- Smooths the step where a drone's thin front boom enters a thicker nacelle.
- The boom is a 44 mm carbon tube that runs right through.
- The nacelle's front face is 54 mm across and centred on the tube. It is upright, while the tube rises 1.2° toward the rear.
- Rotor blades sweep above and below the boom up to 226 mm ahead of that face; stay behind them.
- Loads: air, rain and the grip of a hand.
- It goes on from the front end of the boom before the rotor mount does, and is bonded.
- Two on each aircraft, 60 a year.

This is a fairing, so it should weigh little and go on easily. I sinter it in PA12 as a ring-shaped shell 167.4 mm long, which ends 0.6 mm short of the nacelle and well behind the blades. The 0.6 mm is on the tube's axis: as the tube rises 1.2°, the gap runs from almost nothing underneath to about 1.1 mm on top.

- Outside it is 53 mm, close to the nacelle's 54 mm. The front tapers over 16 mm to an edge 1 mm thick.
- The wall is 0.9 mm, enough for a hand's grip.
- It touches the tube only on two lands, 10 mm long in front and 4 mm behind. Their 44.3 mm bore leaves 0.15 mm a side for glue.
- Between the lands the shell is open toward the tube, so the powder falls out before it is fitted.

CAD program (CadQuery, mm):

```python
"""Boom sleeve. z runs aft along the tube from the sleeve's front edge; NACELLE_X and SLEEVE_X count aft from the drone's foremost point."""

import cadquery as cq

FAIRING_WALL = 0.9
BOND = 0.15  # glue line, and play a side in printed bores
NACELLE_X = 628
BOOM_TUBE = (44, 42.5)
SLEEVE_D, SLEEVE_X, SLEEVE_TAPER = 53, 460, 16

length, r, bore = NACELLE_X - SLEEVE_X - 0.6, SLEEVE_D / 2, BOOM_TUBE[0] / 2 + BOND
sleeve = (
    cq.Workplane("XZ")
    .polyline([(bore, 0), (bore + 1, 0), (r, SLEEVE_TAPER), (r, length), (bore, length), (bore, length - 4), (r - FAIRING_WALL, length - 4),
               (r - FAIRING_WALL, SLEEVE_TAPER), (bore, SLEEVE_TAPER - 6)])
    .close()
    .revolve(360, (0, 0, 0), (0, 1, 0))
)

result = sleeve
```
